Four posts, all for one robot. They stand between its base plate and its shoulder deck and carry the head, arms and their drives.

Take the base plate's upper face as zero. The deck's underside is at 230 mm, parallel to it. Both plates are 3 mm thick and have a 3.4 mm hole on each post's axis, reached from outside the frame. On two of the posts a panel of circuit boards slides down from above; its sleeves have 6.3 mm bores and use the full length.

The robot tips at about 9 N of sideways push at the head, so take 10 N, shared by the four posts. If someone lifts the robot by its head, they share 60 N in tension. Use is indoors and dry.

The 6.3 mm sleeves call for a straight, smooth 6 mm rod, and drawn bar already has that surface. I saw 6061-T6 bar, face both ends to 230 mm and tap them. All four posts are alike, and equal lengths keep the deck parallel.

Each end has 9 mm of M3 thread in a hole drilled 12 mm deep. An M3 × 10 screw through a 3 mm plate engages 7 mm.

With clamped ends, 2.5 N per post over half the length gives 2.5 × 115 = 288 N mm. The section at the threaded end has a modulus of about 20 mm³, so the stress is 14 MPa, far below the alloy's yield. Lifting adds only 15 N per post.

A 0.3 mm chamfer takes the burr off each end and leads the panel's sleeves on.

The part in build123d (millimetres):

```python
"""Frame post."""

from build123d import *

ADD = Mode.ADD
CUT = Mode.SUBTRACT
HERE = [Location()]


def raised(places, dz):
    return [place * Pos(0, 0, dz) for place in places]


BASE_Z = 82
PLATE_T = 3
BASE_TOP = BASE_Z + PLATE_T
POST_D, POST_THREAD, POST_CHAMFER, DECK_Z = 6, 9, 0.3, 315
POST_L = DECK_Z - BASE_TOP


def boss(places, d, z0, z1, mode=ADD):
    """A round boss at each place, between two heights along its z."""
    with Locations(*raised(places, (z0 + z1) / 2)):
        Cylinder(d / 2, abs(z1 - z0), mode=mode)


def bore(places, d, z0, z1):
    boss(places, d, z0, z1, CUT)


with BuildPart() as post:
    boss(HERE, POST_D, 0, POST_L)
    chamfer(post.edges().filter_by(GeomType.CIRCLE), POST_CHAMFER)
    ends = [Pos(0, 0, POST_L), Rot(180, 0, 0)]
    bore(ends, 3, -POST_THREAD, 0)
    bore(ends, 2.5, -POST_THREAD - 3, 0)

result = post.part
```
